- Two parallel side beams of a laser cutter's frame must be held apart and in line. Their inner faces are 2,220 mm apart.
- Datum: the part's top plane. Two track beams rest on it, with centrelines 100 mm from each end.
- A floor plate meets its underside 250 mm below the datum.
- The side beams' inner faces are flat down to 235 mm below the datum. There a bend of 45 mm outer radius begins, which leads away from the part.
- Scrap openings in that floor leave 310 mm of width for the part.
- Vertical load: up to 11.5 kN from each track beam.
- Horizontal load: a drive can push one side beam lengthwise with 13.6 kN. Five crossings share this, and the beams should shift by no more than 0.2 mm against each other.
- Falling slugs, heat and smoke surround it.
- 240 are needed a year.

Strength hardly matters here. The track load acts only 100 mm from the support: 11.5 kN x 0.1 m = 1.15 kN m, or about 1 MPa in the section I choose. Stiffness against racking sets the size.

I take square hollow section, 250 x 250 x 16 mm, in S235. It fills the height between floor and tracks and fits the 310 mm width. With I = 1.28 x 10⁸ mm⁴ and stiff joints, five of them shift by 13,600 x 2,220³ / (12 x 210,000 x 1.28 x 10⁸ x 5) = 0.09 mm. A 150 x 150 x 10 tube would give over 0.6 mm.

The closed section also resists twisting, which an open channel of the same weight would do poorly.

The part is sawn square to 2,220 mm and needs no other work. Its flat ends are welded all round to the side beams, which also close the tube against smoke. At the underside the side beams' bend leaves a gap of up to 45 - √(45² - 15²) = 2.6 mm, so the fillet weld there gets a leg 3 mm larger. It is painted with the frame.

The part in CadQuery (millimetres):

```python
"""Cross member. Its length runs along z from one end; the datum, its top plane, is y = 125."""

import cadquery as cq

WIDTH = 2620
SIDE = 200
INSIDE = WIDTH - 2 * SIDE
CROSS = 250
CROSS_WALL = 16
CROSS_TUBE = (CROSS, CROSS, CROSS_WALL)


def tube_section(w, h, wall, r=None):
    r = r or 2 * wall
    return (
        cq.Sketch()
        .rect(w, h)
        .vertices()
        .fillet(r)
        .reset()
        .face(
            cq.Sketch()
            .rect(w - 2 * wall, h - 2 * wall)
            .vertices()
            .fillet(r - wall)
            .reset(),
            mode="s",
        )
    )


section = tube_section(*CROSS_TUBE)
length = INSIDE

result = cq.Workplane("XY").placeSketch(section).extrude(length)
```
